- Holds four lines flat against the wall of a dozer's battery bay, so that they neither chafe nor sag.
- Datum: the lower of two M5 threads in the wall; the upper one is 108 mm above it.
- Lines, running level along the wall with their centres 9 from it: up to 7 diameter at 18 above datum, 14 at 40, 8 at 64, 16 at 88.
- A 400 kg battery is lowered past: its lid's edge hangs 45 from the wall and can sway 6.
- Lines must go in and out without unplugging their ends.
- Shaking, damp, some oil.
- 80 a year.

The lines cannot be threaded through holes, as their ends carry plugs and fittings. The comb therefore has slots open towards the wall. The lines are laid in, the comb is screwed on, and the wall closes the slots.

It is milled from 15 mm acetal, which shrugs off oil and does not cut into hoses. A mould would not pay for 80 a year.

The slots are 8, 15, 9 and 17 mm wide, a millimetre over their lines, and rounded at the bottom. At least 10 mm of material stays between neighbouring slots.

The comb stands 24 mm off the wall. The deepest slot takes 17.5 of that and leaves 6.5 mm behind the thickest hose. A swaying battery lid still passes with 15 mm free, or 10 at the screws' heads. Two 5.5 mm holes run through the full depth for M5 screws.

The model, in build123d:

```python
"""Line comb."""

import math
from functools import cache
from build123d import *

CLEAR = {3: 3.4, 5: 5.5, 6: 6.6, 8: 9, 10: 11, 12: 13.5, 16: 17.5, 20: 22}  # ISO 273 holes
WALL = 15
HULL_Y = 475
ROOM_Y = HULL_Y - WALL
COMB = (24, 15)
COMB_SCREW_Z = (584, 692)
COMB_LINE_Y = ROOM_Y - 9
COMB_SLOTS = {"oil": (672, 17), "brake": (648, 9), "thick": (624, 15), "thin": (602, 8)}


def outline(corners, origin=(0, 0)):
    """A face through corners (u, v) or (u, v, radius), measured from origin."""
    points, edges, ends = [Vector(c[0] - origin[0], c[1] - origin[1]) for c in corners], [], []
    for k, (corner, p) in enumerate(zip(corners, points)):
        a, b = (points[k - 1] - p).normalized(), (points[(k + 1) % len(points)] - p).normalized()
        r, half = corner[2] if len(corner) > 2 else 0, math.acos(max(-1, min(1, a.dot(b)))) / 2
        ends.append((p + a * r / math.tan(half), p + b * r / math.tan(half)))
        if r:
            edges.append(Edge.make_three_point_arc(ends[-1][0], p + (a + b).normalized() * (r / math.sin(half) - r), ends[-1][1]))
    edges += [Edge.make_line(p[1], q[0]) for p, q in zip(ends, ends[1:] + ends[:1]) if (p[1] - q[0]).length > 1e-6]
    return Face(Wire.combine(edges)[0])


def drill(places, d, depth):
    """Holes that go down from each place."""
    with Locations(*places):
        Cylinder(d / 2, depth, align=HANGING, mode=Mode.SUBTRACT)


def facing(point, way, x=None):
    """A place at point whose z axis points along way."""
    return Location(Plane(point, x_dir=x or ((0, 1, 0) if abs(way[0]) > 0.99 else (way[2], 0, -way[0]) if way[2] else (1, 0, 0)), z_dir=way))


HANGING = (Align.CENTER, Align.CENTER, Align.MAX)
REAR = (1, 0, 0)
COMB_SEATS = [facing((COMB[0], z, COMB[1] / 2), REAR) for z in COMB_SCREW_Z]


@cache
def make_line_comb():
    """The wall, on x = 0, shuts its slots. Heights run along y, and the datum, the lower thread, lies at y = 584."""
    low, high = COMB_SCREW_Z[0] - 8, COMB_SCREW_Z[1] + 8
    with BuildPart() as part:
        with BuildSketch():
            add(outline([(0, low), (COMB[0], low, 2), (COMB[0], high, 2), (0, high)]))
            for z, width in COMB_SLOTS.values():
                with Locations((0, z)):
                    SlotCenterToCenter(2 * (ROOM_Y - COMB_LINE_Y), width, mode=Mode.SUBTRACT)
        extrude(amount=COMB[1])
        drill(COMB_SEATS, CLEAR[5], COMB[0])
    return part.part


result = make_line_comb()
```
